A streamlined cover hides the mechanics of an unmanned helicopter. This part is its right flank ahead of the mast. The datum is the mast's axis at ground level.

- Ahead lies a camera dome, 232 mm across, centred 297 mm forward and 270 mm up. It moves on rubber and needs 3 mm of air.
- Above, a removable hood meets the flank along a line from 398 mm height at the mast, rising 0.072 mm per mm forward. Its screw bosses end 90 and 83 mm from the centreline, at 199 and 64 mm forward, 419 and 409 mm high. Behind the first, a frame post ends at 83 mm.
- Aft, it is bonded to the next flank section at the mast.
- The tank inside, with its hoses, reaches 88 mm from the centreline.
- Frame and landing gear pass out below. A fairing over the frame's front post rises inside the flank's lower edge and reaches 58 mm from the centreline.
- Painted to order; 40 a year.

The shape is doubly curved and only 40 are needed, so a mould for laminate would hardly pay. I have it sintered in PA12, standing on end, and painted.

The skin is 1.6 mm thick and swells to 98 mm from the centreline, outside the tank's hoses. Its front edge is cut back to a sphere of 119 mm radius, which gives the dome its 3 mm. The belly is open to 60 mm from the centreline for the frame and its fairing, which clears the edge by 2 mm.

A 1.6 mm edge is too thin to bond. At the mast a rib therefore stands inward and makes the joint face 6 mm deep.

Two tabs, 16 mm wide and 7 mm thick, rise behind the hood and meet its bosses. At the front one a single screw passes through hood and tab into the frame post. The other holds a threaded insert for the hood's own screw. Two raised strips run down the outside.

The part in CadQuery (millimetres):

```python
"""Right front shell."""

import math
import cadquery as cq

CANOPY_ROWS = [
    (-337, 14, 403, 437, 3, 2.5), (-329, 35, 385, 439, 3.2, 2.8), (-306, 61, 342, 440, 3.4, 3.2), (-275, 82, 288, 441, 3.4, 3.8),
    (-240, 94, 234, 441, 3.4, 4), (-203, 98, 209, 441, 3.4, 4), (-150, 97, 231, 441, 3.2, 4), (-60, 90, 268, 440, 3, 4),
    (0, 83, 286, 440, 2.8, 3.8), (60, 74, 296, 438, 2.6, 3.5), (160, 57, 312, 421, 2.4, 3), (260, 38, 329, 402, 2.3, 2.6),
    (359, 19, 346, 384, 2.2, 2.2)]
CANOPY_WALL = 1.6
SEAM_Z, SEAM_SLOPE, WIDEST_UNDER_SEAM = 398, -0.072, 6
CANOPY_FRONT_EDGE = [(-345, 396), (-322, 390), (-276, 354), (-240, 306), (-209, 242), (-190, 195)]
BELLY_OPENING = (-260, 60)  # x, half width
STRAKES = [((-155, 378), (-112, 297)), ((-107, 381), (-70, 305))]
HOOD_SCREWS = [(-199, 419, 98), (-64, 409, 91)]  # x, z, seat's y
DOME_AT = (-297, 0, 270)
DOME_R = 116
PAN_HOUSING_Z = 380


def seam_z(x):
    return SEAM_Z + SEAM_SLOPE * x


def canopy_section(x, half, bottom, top, above, below):
    """Two superellipse arches that meet on the widest line."""
    mid, edges = seam_z(x) - WIDEST_UNDER_SEAM, []
    for high, power in ((top - mid, above), (bottom - mid, below)):
        turns = [k * math.pi / 400 for k in range(401)]
        fine = [
            cq.Vector(
                x,
                half * math.copysign(abs(math.cos(t)) ** (2 / power), math.cos(t)),
                mid + high * round(math.sin(t), 9) ** (2 / power),
            )
            for t in turns
        ]
        run = [0.0]
        for a, b in zip(fine, fine[1:]):
            run.append(run[-1] + (b - a).Length)
        points = [fine[0]]
        for k in range(1, 16):
            s = run[-1] * k / 16
            i = max(j for j, r in enumerate(run) if r <= s)
            points.append(fine[i] + (fine[i + 1] - fine[i]) * ((s - run[i]) / (run[i + 1] - run[i])))
        points.append(fine[-1])
        ways = [cq.Vector(0, 0, math.copysign(run[-1] / 16, sign * high)) for sign in (1, -1)]
        edges.append(cq.Edge.makeSpline(points, tangents=ways, parameters=list(range(17)), scale=False))
    return cq.Wire.assembleEdges(edges)


def even(rows, count=32):
    """Rows at even steps, on curves that pass through the given ones without overshoot."""
    steps = [math.hypot(b[0] - a[0], max(abs(v - u) for u, v in zip(a[1:4], b[1:4]))) for a, b in zip(rows, rows[1:])]
    rates = [[(v - u) / h for u, v in zip(a, b)] for a, b, h in zip(rows, rows[1:], steps)]
    slopes = [rates[0], *([2 * p * q / (p + q) if p * q > 0 else 0 for p, q in zip(a, b)] for a, b in zip(rates, rates[1:])), rates[-1]]
    for i in range(count):
        s, k = i * sum(steps) / (count - 1), 0
        while k < len(steps) - 1 and s > steps[k]:
            s, k = s - steps[k], k + 1
        t, h = s / steps[k], steps[k]
        yield [(1 + 2 * t) * (1 - t) ** 2 * a + t * (1 - t) ** 2 * h * p + t * t * (3 - 2 * t) * b + t * t * (t - 1) * h * q
               for a, b, p, q in zip(rows[k], rows[k + 1], slopes[k], slopes[k + 1])]


def canopy_body(wall=0.0):
    """The pod as one solid, or the room that lies a wall's thickness inside it, open at the boom."""
    rows, last = [], len(CANOPY_ROWS) - 1
    for k, row in enumerate(CANOPY_ROWS):
        a, b = CANOPY_ROWS[max(k - 1, 0)], CANOPY_ROWS[min(k + 1, last)]
        inset = [wall * math.hypot(1, (b[i] - a[i]) / (b[0] - a[0]) * (k > 0)) for i in (1, 2, 3)]
        rows.append((row[0] + wall * (k in (0, last)), row[1] - inset[0], row[2] + inset[1], row[3] - inset[2], *row[4:]))
    return cq.Workplane(obj=cq.Solid.makeLoft([canopy_section(*row) for row in even(rows)]))


def seam_slab(x0, x1, low, high, y0=-120, y1=120):
    """What lies from low to high above the hood's seam."""
    corners = [(x0, seam_z(x0) + low), (x1, seam_z(x1) + low), (x1, seam_z(x1) + high), (x0, seam_z(x0) + high)]
    return cq.Workplane("XZ", origin=(0, y1, 0)).polyline(corners).close().extrude(y1 - y0)


def make_left_front_shell():
    """The front length of the left flank. The two lengths are bonded at a rib and painted as one"""
    skin, hold, room = canopy_body(), canopy_body(CANOPY_WALL / 2), canopy_body(CANOPY_WALL)
    shell = skin.intersect(seam_slab(-350, 0, -260, 0, y1=-0.1)).cut(room)
    shell = shell.union(hold.intersect(seam_slab(-3, 0, -260, -1, y1=-1)).cut(canopy_body(6)))

    # tabs behind the hood
    for x, z, face in HOOD_SCREWS:
        shell = (
            shell
            .union(hold.intersect(seam_slab(x - 8, x + 8, -12, -1, y1=15 - face)))
            .union(seam_slab(x - 8, x + 8, -1, 11, 8 - face, 15 - face))
            .cut(cq.Workplane("XZ", origin=(x, 15 - face, z)).circle(4 / 2).extrude(7))
        )

    proud = canopy_body(-2)
    for (xa, za), (xb, zb) in STRAKES:
        strip = (
            cq.Workplane("XZ", origin=(0, -50, 0))
            .polyline([(xa, za), (xa + 10, za), (xb + 20, zb + 4), (xb, zb)])
            .close()
            .extrude(70)
        )
        shell = shell.union(proud.intersect(strip).cut(hold))

    front = cq.Workplane("XZ").polyline([*CANOPY_FRONT_EDGE, (-345, 195)]).close().extrude(120)
    dome = cq.Workplane("XY", origin=DOME_AT).sphere(DOME_R + 3)
    pan_housing = cq.Workplane("XY", origin=(DOME_AT[0], 0, PAN_HOUSING_Z - 10)).circle(48 / 2).extrude(30)
    x, half = BELLY_OPENING
    belly = cq.Workplane("XY", origin=(x, 0, 190)).box(20 - x, 2 * half, 145, centered=(False, True, False))
    return shell.cut(front).cut(dome).cut(pan_housing).cut(belly)


result = make_left_front_shell().mirror("XZ")
```
